A rocking wheel arm on a small indoor robot needs a bearing block on top of the 6 mm steel floor plate. The arm turns on a 12 mm pin whose axis lies across the robot, 25 mm above the plate, and swings 5.8 degrees each way. With its flanged bushes the arm is 35.4 mm wide. It reaches 13 mm below the pin's axis, and runs on ahead of the pin and behind it. The pin pulls up on the block with 200 N, and because the wheel stands outside the arm, it also tilts the block sideways with up to 16 N m. The pin must stay square to the robot, or the wheel steers. An opening in the plate begins 26 mm outboard of the arm's middle. The maker needs 100 a year, for dry indoor use.

Two cheeks hold the pin on both sides of the arm, so the sideways moment becomes a pair of forces about 42 mm apart: 16,000 / 42 = 380 N, plus 100 N of the lift. On a 12 mm pin in a 6 mm cheek that is under 7 MPa. Extruded 6063 channel, 48 by 40 by 6 mm, already has this shape, so a 40 mm length is sawn off and only drilled and reamed. Its 36 mm gap leaves the bushes 0.6 mm of play.

Two M6 screws in the web hold it down. The moment acts over half the width, 24 mm, so each screw carries (200 + 16,000 / 24) / 2 = 430 N. The button heads stay clear below the arm. Screws in clearance holes would not keep the pin square, so two 4 mm dowel holes lie on a diagonal, 37 mm apart.

The part in build123d (millimetres):

```python
"""Pivot fork. It stands on the floor plate at z = 0. It is drawn a quarter turn round: the pin lies along y, and the robot's front is toward +x."""

from build123d import *

FRONT = (0, 1, 0)
UP = (0, 0, 1)
DOWN = (0, 0, -1)
ON_FACE = (Align.CENTER, Align.CENTER, Align.MIN)
CLEAR = {3: 3.4, 4: 4.5, 5: 5.5, 6: 6.6, 8: 9}
FLOOR_Z = 30
PIVOT_Z = 55
PIN_D = 12
FORK = (48, 40, 6, 40)  # channel: width, height, wall, length
FORK_HOLES, FORK_DOWELS, DOWEL = [(11, 0), (-11, 0)], [(14, 12), (-14, -12)], (4, 10)


def seat(at, way):
    """A place whose z points along way."""
    return Location(Plane(at, z_dir=way))


def drill(d, depth, points, way=UP):
    """Flat-bottomed holes into a face that looks along way."""
    with Locations(*[seat(at, way) for at in points]):
        Cylinder(d / 2, depth, align=(Align.CENTER, Align.CENTER, Align.MAX), mode=Mode.SUBTRACT)


width, height, wall, length = FORK
with BuildPart() as part:
    Box(length, width, height, align=ON_FACE)
    with Locations((0, 0, wall)):
        Box(length, width - 2 * wall, height, align=ON_FACE, mode=Mode.SUBTRACT)
    drill(PIN_D, width, [(0, width / 2, PIVOT_Z - FLOOR_Z)], FRONT)
    drill(CLEAR[6], wall, FORK_HOLES, DOWN)
    drill(DOWEL[0], wall, FORK_DOWELS, DOWN)

result = part.part
```
